Three identical gears in a row slow down a toy's small motor. Design that one gear; we need 300,000 a year.

They turn on fixed 2 mm steel pins, 11.5 mm apart. A nine-tooth motor pinion of module 0.5 drives the first at 11 mm. The last drives a 35-tooth wheel at 11.5 mm, which may see 91 N mm when the motor is held while it runs, since the controller then cuts it off at 0.35 A, and about 195 N mm when it is held at the start, at 0.75 A. From motor to that wheel we want about 125:1.

Along the pins, each gear sits 2.9 mm lower than the one before and has 6.3 mm between its end faces. The 35-tooth wheel's teeth reach from 0.1 mm below the last gear's lower end face to 2.7 mm above it. Its teeth are cut for a pinion with a profile shift of +0.3. The motor pinion has that shift too, and its teeth reach from 2.9 to 9.1 mm above the first gear's lower end face. The fastest gear runs at about 1,950 rpm, in grease, and the toy should not whine.

With module 0.5, a centre distance of 11 mm against nine teeth gives a wheel of 35, and 11.5 mm against 35 gives a pinion of 11. That makes 35/9 × (35/11)³ = 125:1, as asked.

Acetal runs quietly on steel pins and, in grease, on its own kind (dry, it would squeak and wear), and moulding forms both sets of teeth at once. An 11-tooth pinion would be badly undercut, so it is shifted by +0.3 and the wheel by −0.3.

The pinion is 3.3 mm wide and the wheel 2.3 mm. At steps of 2.9 mm each wheel lies wholly within the pinion that drives it, and neighbouring wheels pass 0.6 mm apart. A 4 mm hub stands 0.3 mm proud, so that the wheel's face does not rub. The bore is 2.1 mm.

The last pinion is loaded most: 91 × 11/35 / 2.75 = 10.4 N. Over 2.5 mm of tooth, with a form factor of 0.3, that is 10.4 / (2.5 × 0.5 × 0.3) = 28 MPa, under half of acetal's yield. If the motor is held at the start, its torque grows with the current, and 91 × 0.75 / 0.35 = 195 N mm raises this to 59 MPa. That is still under the yield of about 65 MPa, but with little to spare, so the controller must soon give up such a start.

The part in build123d (millimetres):

```python
"""Compound gear. Its pinion's end lies at Z = 0, which is 0.2 mm above the lower of the two end faces that it turns between."""

import math
from build123d import *

MODULE, SHIFT, BACKLASH = 0.5, 0.3, 0.08
PINION_TEETH = 11
WHEEL_TEETH = 35
PINION_WIDE = 3.3
WHEEL_WIDE = 2.3
GEAR_LONG = 5.9
GEAR_PIN = 2


def polar(r, degrees, about=(0, 0)):
    return about[0] + r * math.cos(math.radians(degrees)), about[1] + r * math.sin(math.radians(degrees))


def post(at, d, z0, z1, draft=0.0):
    """A round boss or hole, d across at z0, that widens by the draft on its way to z1."""
    way = Plane((*at, z0), x_dir=(1, 0, 0), z_dir=(0, 0, z1 - z0))
    long = abs(z1 - z0)
    return Solid.make_cone(d / 2, d / 2 + long * math.tan(math.radians(draft)), long, way) if draft else Solid.make_cylinder(d / 2, long, way)


def mouth(at, d, z, lead):
    """The chamfer of a hole that opens at z; lead points into the hole."""
    return post(at, d - 0.2, z + lead + math.copysign(0.1, lead), z - math.copysign(0.02, lead), 45)


def toothed(teeth, shift):
    """An involute outline of 20 degrees with a tooth on X."""
    pitch, pressure = MODULE * teeth / 2, math.radians(20)
    base, tip, root = pitch * math.cos(pressure), pitch + MODULE * (1 + shift), pitch - MODULE * (1.25 - shift)
    involute = lambda a: math.tan(a) - a
    at_base = (MODULE * (math.pi / 2 + 2 * shift * math.tan(pressure)) - BACKLASH / 2) / (2 * pitch) + involute(pressure)
    wide = lambda r: math.degrees(at_base - involute(math.acos(min(base / r, 1))))
    radii, edges = (base, base + 0.45 * (tip - base), tip), []
    for k in range(teeth):
        a, b = 360 * k / teeth, 360 * (k + 1) / teeth
        rising, falling = ([polar(r, a + s * wide(r)) for r in radii] for s in (-1, 1))
        gap = falling[0], polar(root, a + wide(base)), polar(root, b - wide(base)), polar(base, b - wide(base))
        edges += [Edge.make_three_point_arc(*rising), Edge.make_line(rising[2], falling[2]), Edge.make_three_point_arc(*falling), *(Edge.make_line(p, q) for p, q in zip(gap, gap[1:]))]
    face = Face(Wire(edges))
    return face if face.normal_at().Z > 0 else -face


with BuildPart() as gear:
    extrude(toothed(PINION_TEETH, SHIFT), PINION_WIDE)
    extrude(Pos(0, 0, PINION_WIDE) * toothed(WHEEL_TEETH, -SHIFT), WHEEL_WIDE)
    add(post((0, 0), GEAR_PIN + 2, PINION_WIDE, GEAR_LONG))
    Hole(GEAR_PIN / 2 + 0.05)
    add(mouth((0, 0), GEAR_PIN + 0.1, 0, 0.3), mode=Mode.SUBTRACT)

result = gear.part
```
